This part closes a server's card slot, carries a two-port network card and lets its cooling air out; 20,000 are needed a year. Measure x back from its inner face, y up from the card's finger edge and z forward from the board's back. The chassis takes a PCIe full-height outline, 120 long and 18.42 wide, with the flange's underside at y 104.86 and a 6-32 screw at x -5.94, z -1.26. The board is 1.57 thick and starts at x 1.04. It has M2 bushes at x 9.54, y 8.5 and 45.9, which end at z -0.6; nothing behind the board may pass z -2.67. A port cage 30 wide, centred on y 27.2, passes through from z 2.7 to 12.2 and needs a 0.55 gap for contact springs. Two latches 6 wide, at y 19.45 and 34.95, swing down and must stop at z 1.9. Lamps shine at the bushes' heights, z 2.9. A module may be pulled with 90 N, and 12 W of heat leaves in air at 2 m/s.

The outline is the standard's, so the work lies in stiffness and openings. Steel DC01, 0.86 thick, is stamped in a progressive die and nickel-plated for earthing contact.

A flat plate this thin bends easily. Ribs turned 2.4 back along both long edges make the plain section about ten times stiffer. The rear rib also backs the window's sill and grows into two ears, which reach behind the board to the bushes. Screwed from behind, they leave the lamps clear. Reliefs end the bends.

The window is 31.1 x 10.6, which gives the springs their 0.55. Two notches 7.1 wide drop to z 1.9 and stop the latches. Round the cage, 41 staggered holes of 3 mm give 290 mm²; at 2 m/s, 12 W warms air of 55 °C by about 19 K. A dimple in the flange presses on the chassis.

The 90 N pull is the weak point: by estimate the plate yields from about 14 N if the slot gives no help. Just below the ribs, at y 4.8, two grille holes leave only 7.9 of flat sheet. At 200 MPa that bears 195 N·mm, and each newton on the lower port bends it with 14 N·mm. It needs a pull test in the server's slot before the die is made.

The model, in FreeCAD:

```python
"""Bracket."""

import FreeCAD as App
import Part
from FreeCAD import Vector
from math import cos, radians, sin, tan

BOARD_T = 1.57
KEY_X = 57.15
PORTS_Y = 27.2
FIXINGS = [(8.5, PORTS_Y + side * 18.7) for side in (-1, 1)]
BUSH_FLANGE_T = 0.6
BRACKET_T, BRACKET_R, BRACKET_W, BRACKET_L = 0.86, 0.6, 18.42, 120
BRACKET_X = KEY_X - 59.05 + BRACKET_T
FLANGE_Y, FLANGE_L, FLANGE_OUT, FLANGE_IN = 104.86, 11.43, 3.17, 2.54
TIP_Y = FLANGE_Y - BRACKET_L
BACK_Z = -1.26
FRONT_Z = BACK_Z + BRACKET_W
TIP_W, TIP_L, TIP_BENT, TIP_ANGLE = 10.2, 7.3, 5.5, 5
NOTCH_W, NOTCH_X = 4.42, -BRACKET_T - 5.08  # for the 6-32 chassis screw
DIMPLE_D, DIMPLE_H, DIMPLE_X = 1.2, 0.6, -8.3
RIB_Y0, RIB_Y1, RIB_H, RELIEF_W = 5, 96.2, 2.4, 1.2
EAR_W, EAR_HOLE = 5.4, 2.2
LAMP_D, LAMP_Z = 2.4, 2.9
WINDOW_GAP, LATCH_STOP_Z = 0.55, 1.9  # the stop is the edge of the CEM connector window
GRILLE_D, GRILLE_PITCH, GRILLE_Y0, GRILLE_Y1 = 3, 4, 4, 94  # staggered, half open
BAY_W, BAY_H, CAGE_L, BAY_PITCH = 14, 8.95, 48.8, 15.5
CAGE_X = -4.5
STRIP_T = 0.25
TILT = 1.5
BAYS = (-BAY_PITCH / 2, BAY_PITCH / 2)
CAGE_W, CAGE_H = BAY_PITCH + BAY_W + 2 * STRIP_T, BAY_H + 2 * STRIP_T
FLOOR_T = 0.3
FLOOR_Z = STRIP_T - FLOOR_T
TONGUE_W = 6
CREST_X = BRACKET_X - BRACKET_T / 2 - CAGE_X - CAGE_H / 2 * tan(radians(TILT))

X, Y, Z = Vector(1, 0, 0), Vector(0, 1, 0), Vector(0, 0, 1)


def lift(x):
    """How high the tilted cage stands over the board, x behind its mouth."""
    return (CAGE_L - x) * tan(radians(TILT))


def strip(points, t, r):
    """Corners of a strip t thick along the corners of its middle line, bent at inside radius r."""
    points = [Vector(*p) for p in points]
    runs = [(b - a).normalize() for a, b in zip(points, points[1:])]
    sides = []
    for side in (1, -1):
        normals = [Vector(-d.y, d.x, 0) * side for d in runs]
        corners = []
        for p, n, m in zip(points, normals[:1] + normals, normals + normals[-1:]):
            c = p + (n + m) * (t / 2 / (1 + n.dot(m)))
            if n == m:
                radius = 0
            else:
                radius = r if n.cross(m).z * side > 0 else r + t
            corners.append((c.x, c.y, radius))
        sides.append(corners)
    return sides[0] + sides[1][::-1]


def rounded(origin, u_dir, v_dir, corners):
    """A face on the plane of u_dir and v_dir from corners (u, v, radius), the first one sharp."""
    points = [origin + u_dir * u + v_dir * v for u, v, _ in corners]
    outline, last = [], points[0]
    for i in range(1, len(corners)):
        p, r = points[i], corners[i][2]
        if not r:
            outline.append(Part.LineSegment(last, p))
            last = p
            continue
        a = (points[i - 1] - p).normalize()
        b = (points[(i + 1) % len(points)] - p).normalize()
        half = a.getAngle(b) / 2
        start, end = p + a * (r / tan(half)), p + b * (r / tan(half))
        middle = p + (a + b).normalize() * (r / sin(half) - r)
        outline += [Part.LineSegment(last, start), Part.Arc(start, middle, end)]
        last = end
    outline.append(Part.LineSegment(last, points[0]))
    return Part.Face(Part.Wire([g.toShape() for g in outline]))


def tongue(root, end, width, depth):
    """A solid with straight sides from root and a round end about end, extruded by depth."""
    along = (end - root).normalize() * (width / 2)
    side = depth.cross(along).normalize() * (width / 2)
    outline = [
        Part.LineSegment(root + side, end + side),
        Part.Arc(end + side, end + along, end - side),
        Part.LineSegment(end - side, root - side),
        Part.LineSegment(root - side, root + side),
    ]
    return Part.Face(Part.Wire([g.toShape() for g in outline])).extrude(depth)


def opening(y, z, width, height, radius):
    """A round-cornered block through the plate, centred on y and z."""
    block = Part.makeBox(BRACKET_T, width, height, Vector(-BRACKET_T, y - width / 2, z - height / 2))
    return block.makeFillet(radius, [e for e in block.Edges if e.BoundBox.XLength > BRACKET_T / 2])


t, r, mid = BRACKET_T, BRACKET_R, -BRACKET_T / 2
shoulder, top = (BRACKET_W - TIP_W) / 2, FLANGE_Y + t
neck, ear_z, ear_root = RIB_Y1 + RELIEF_W, -BUSH_FLANGE_T - t / 2, r + t / 2 - BUSH_FLANGE_T
ear_y0, mid_z = FIXINGS[0][1] - EAR_W / 2, BACK_Z + BRACKET_W / 2
sill, lintel = [BOARD_T + lift(CREST_X) + z for z in (FLOOR_Z - WINDOW_GAP, CAGE_H + WINDOW_GAP)]
grille = [(y + side * (k + (1 - row) / 2) * GRILLE_PITCH, mid_z + row * GRILLE_PITCH * cos(radians(30)))
          for side, (_, y) in zip((-1, 1), FIXINGS) for row in (-1, 0, 1) for k in range(BRACKET_L // GRILLE_PITCH)]

# plate, with its tip and top flange
kick = radians(TIP_ANGLE)
bracket = rounded(
    Vector(0, 0, BACK_Z - FLANGE_OUT), X, Y,
    strip([(mid - TIP_BENT * sin(kick), TIP_Y), (mid, TIP_Y + TIP_BENT * cos(kick)),
           (mid, top - t / 2), (-FLANGE_L, top - t / 2)], t, r),
).extrude(Z * (BRACKET_W + FLANGE_OUT))
blank = rounded(Vector(-2 * FLANGE_L, 0, 0), Y, Z, [
    (TIP_Y - 1, BACK_Z + shoulder, 0), (TIP_Y + TIP_L, BACK_Z + shoulder, 1), (TIP_Y + TIP_L + shoulder, BACK_Z, 1),
    (neck, BACK_Z, 0), (neck + FLANGE_OUT, BACK_Z - FLANGE_OUT, 1), (top + 1, BACK_Z - FLANGE_OUT, 0),
    (top + 1, FRONT_Z - FLANGE_IN, 0), (RIB_Y0 - RELIEF_W, FRONT_Z - FLANGE_IN, 0), (RIB_Y0 - RELIEF_W, FRONT_Z, 0.5),
    (TIP_Y + TIP_L + shoulder, FRONT_Z, 1), (TIP_Y + TIP_L, FRONT_Z - shoulder, 1), (TIP_Y - 1, FRONT_Z - shoulder, 0),
]).extrude(X * (4 * FLANGE_L))
p = [Vector(-2 * FLANGE_L, y, z) for y, z in [
    (ear_y0 - RELIEF_W, BACK_Z),
    (ear_y0 - RELIEF_W, ear_root),
    (ear_y0 - RELIEF_W / 2, ear_root + RELIEF_W / 2),
    (ear_y0, ear_root),
    (neck - RELIEF_W, ear_root),
    (neck - RELIEF_W / 2, ear_root + RELIEF_W / 2),
    (neck, ear_root),
    (neck, BACK_Z),
]]
relief = Part.Face(Part.Wire([g.toShape() for g in (
    Part.LineSegment(p[0], p[1]),
    Part.Arc(p[1], p[2], p[3]),
    Part.LineSegment(p[3], p[4]),
    Part.Arc(p[4], p[5], p[6]),
    Part.LineSegment(p[6], p[7]),
    Part.LineSegment(p[7], p[0]),
)])).extrude(X * (4 * FLANGE_L))
bracket = bracket.common(blank).cut(relief).removeSplitter()

# stiffening rib
rib = rounded(
    Vector(0, RIB_Y1, 0), X, Z,
    strip([(mid, FRONT_Z - FLANGE_IN), (mid, FRONT_Z - t / 2), (RIB_H, FRONT_Z - t / 2)], t, r),
).extrude(Y * (RIB_Y0 - RIB_Y1))
bracket = bracket.fuse(rib).removeSplitter()

# a second rib behind the board carries both ears and backs the window's sill
ear_x = FIXINGS[0][0] - BRACKET_X
ear_rib = rounded(
    Vector(0, RIB_Y1, 0), X, Z,
    strip([(mid, ear_root), (mid, ear_z), (ear_x + EAR_W, ear_z)], t, r),
).extrude(Y * (ear_y0 - RIB_Y1))
ears = [tongue(Vector(0, y, 0), Vector(ear_x, y, 0), EAR_W, Z * (2 * ear_z)) for _, y in FIXINGS]
scrap = Part.makeBox(ear_x + EAR_W - RIB_H, top, -2 * ear_z, Vector(RIB_H, 0, 2 * ear_z))
for ear in ears:
    scrap = scrap.cut(ear)
scrap = scrap.makeFillet(1, [
    e for e in scrap.Edges
    if e.BoundBox.ZLength > 1
    and abs(e.CenterOfMass.x - RIB_H) < 0.01
    and ear_y0 + 1 < e.CenterOfMass.y < RIB_Y1
])
ear_holes = [Part.makeCylinder(EAR_HOLE / 2, -2 * ear_z, Vector(ear_x, y, 2 * ear_z)) for _, y in FIXINGS]
bracket = bracket.fuse(ear_rib).removeSplitter().cut(scrap).cut(ear_holes).removeSplitter()


def at_end(edge):
    """Whether an edge is a sharp corner at the end of a rib, the flange or the tip."""
    c = edge.CenterOfMass
    on_rib = abs(c.x - RIB_H) < 0.01 and not RIB_Y0 + 0.1 < c.y < RIB_Y1 - 0.1
    on_flange = abs(c.x + FLANGE_L) < 0.01
    on_tip = abs(c.y - TIP_Y) < 0.1
    return edge.Length < 1 and (on_rib or on_flange or on_tip)


bracket = bracket.makeFillet(1.2, [e for e in bracket.Edges if at_end(e)])

# port window with room for the latches, lamp holes and grille
window = opening(PORTS_Y, (sill + lintel) / 2, CAGE_W + 2 * WINDOW_GAP, lintel - sill, 0.45)
latches = [
    opening(PORTS_Y + y, sill + 1, TONGUE_W + 2 * WINDOW_GAP, 2 * (sill + 1 - LATCH_STOP_Z), 0.25)
    for y in BAYS
]
lamps = [Part.makeCylinder(LAMP_D / 2, t, Vector(-t, y, LAMP_Z), X) for _, y in FIXINGS]
vents = [
    Part.makeCylinder(GRILLE_D / 2, t, Vector(-t, y, z), X)
    for y, z in grille if GRILLE_Y0 < y < GRILLE_Y1
]
bracket = bracket.cut(window).cut(latches).cut(lamps).cut(vents)

# screw notch and earthing dimple
notch = tongue(
    Vector(NOTCH_X, top, BACK_Z - 2 * FLANGE_OUT), Vector(NOTCH_X, top, BACK_Z), NOTCH_W, Y * -t)
bump, hollow = [
    Part.makeCone(
        DIMPLE_D / 2 + DIMPLE_H, DIMPLE_D / 2, DIMPLE_H,
        Vector(DIMPLE_X, y, mid_z), Vector(0, -1, 0))
    for y in (FLANGE_Y, top)
]
bracket = bracket.cut(notch).fuse(bump).cut(hollow).removeSplitter()

result = bracket
Part.show(result)
```
